Skin for the fixed part of a drone's tailplane, 24 a year.

It spans the 1,200 mm between two tail fittings. Each fitting has a plug that reaches 40 mm inside, with M6 threads in its underside 20 mm from the end, 70 and 165 mm behind the leading edge. The skin must be removable there.

The fittings set the profile. From the lower front corner as datum: flat underside 225 mm long, front face leaning aft 10 mm in 128 mm of height, top level to 115 mm, then falling to 108 mm high at 225. Outside radii are 12 mm at the lower front, 50 at the upper front and 400 at the top's bend. Inside are five ribs, about 260 mm apart, and at the rear a channel with 18 mm flanges. The elevator hangs on that channel. Air load is about 250 N, spread.

A closed shape 128 mm deep is strong enough for 250 N, but its flat sides wrinkle. Bending is 250 × 1.2 / 8 = 38 N m, and even thin sheet sees only a few megapascals. But 0.3 mm sheet buckles long before it yields. The flat underside is free over some 195 mm between front corner and channel, and gives way at about 4 × 0.9 × 70,000 × (0.3 / 195)² = 0.6 MPa, which is under a fifth of the load when that acts upward. The front corner and the channel's flange, about 20 mm² together, then carry the push: 38 N m / 0.115 m = 330 N, or 17 MPa, where this sheet yields at about 160. So the skin holds and springs back, but the ribs keep the profile only where they stand, and shallow wrinkles come and go between them in flight. I accept those and take 0.3 mm 5052-H32, about half a kilo.

The skin is one laser-cut blank, 1,199.8 mm long, wrapped from the rear of the underside round the front to the rear of the top. There is no seam in the airflow ahead of the channel. The 50 and 400 mm curves are rolled and the lower front corner is bent to 12 mm.

The rear stays open. The skin can be sprung apart, slid endways over the ribs and bonded to them and to the channel's flanges, which closes the section against twist.

Four 6.6 mm holes in the underside take the screws into the fittings.

CAD program (build123d, mm):

```python
"""Tailplane skin."""

import math
from build123d import *

FOIL = 0.3
GAP = 0.1  # clearance to the fitting at each end
CLEAR = {3: 3.4, 4: 4.5, 5: 5.5, 6: 6.6, 8: 9, 10: 11, 12: 13}
TAIL_HALF = 600
TAIL_PLUG = 40
TAIL = [(225, 0), (0, 0, 12), (10, 128, 50), (115, 128, 400), (225, 108)]
TAIL_SCREWS = (70, 165)
Z = Vector(0, 0, 1)
CUT = Mode.SUBTRACT


def inset(corners, depth, closed=True):
    """A clockwise line of corners, moved in by depth; the radii follow."""
    points, out = [Vector(*c[:2]) for c in corners], []
    for k, (corner, p) in enumerate(zip(corners, points)):
        before, after = (p - points[k - 1]).normalized(), (points[(k + 1) % len(points)] - p).normalized()
        if not closed:
            before, after = (after if k == 0 else before), (before if k == len(points) - 1 else after)
        q = p + (before + after).cross(Z) * (depth / (1 + before.dot(after)))
        radius = corner[2] + math.copysign(1, before.cross(after).Z) * depth if len(corner) > 2 else 0
        out.append((q.X, q.Y, radius) if radius > 0.2 else (q.X, q.Y))
    return out


def outline(corners):
    """The face inside corners (x, y) or (x, y, radius)."""
    points, turns = [Vector(*c[:2]) for c in corners], []
    for k, (corner, p) in enumerate(zip(corners, points)):
        a, b = (points[k - 1] - p).normalized(), (points[(k + 1) % len(points)] - p).normalized()
        half, radius = math.radians(a.get_angle(b)) / 2, corner[2] if len(corner) > 2 else 0
        reach = radius / math.tan(half)
        turns.append([p + a * reach, p + (a + b).normalized() * (radius / math.sin(half) - radius), p + b * reach] if radius else [p])
    edges = []
    for turn, following in zip(turns, turns[1:] + turns[:1]):
        if len(turn) == 3:
            edges.append(Edge.make_three_point_arc(*turn))
        if (turn[-1] - following[0]).length > 1e-6:
            edges.append(Edge.make_line(turn[-1], following[0]))
    return Face(Wire(edges))


def strip(corners, thickness):
    """The section of a bent sheet whose outside follows the corners."""
    return outline([*corners, *inset(corners, thickness, closed=False)[::-1]])


def slab(face, z0, z1, plane=Plane.XY, mode=Mode.ADD):
    extrude(plane.offset(min(z0, z1)) * face, amount=abs(z1 - z0), dir=plane.z_dir, mode=mode)


def rounds(points, diameter, z0, z1, plane=Plane.XY, mode=Mode.ADD):
    with Locations(*(plane.location * Pos(x, y, (z0 + z1) / 2) for x, y in points)):
        Cylinder(diameter / 2, abs(z1 - z0), mode=mode)


def holes(points, diameter, z0, z1, plane=Plane.XY):
    rounds(points, diameter, z0, z1, plane, CUT)


UNDER = Plane.XZ  # sketch in (aft, span); its normal points down


def tail_screws():
    return [(v, side * (TAIL_HALF - TAIL_PLUG / 2)) for side in (-1, 1) for v in TAIL_SCREWS]


with BuildPart() as skin:
    slab(strip(TAIL, FOIL), GAP - TAIL_HALF, TAIL_HALF - GAP)
    holes(tail_screws(), CLEAR[6], -1, 1, UNDER)

result = skin.part
```
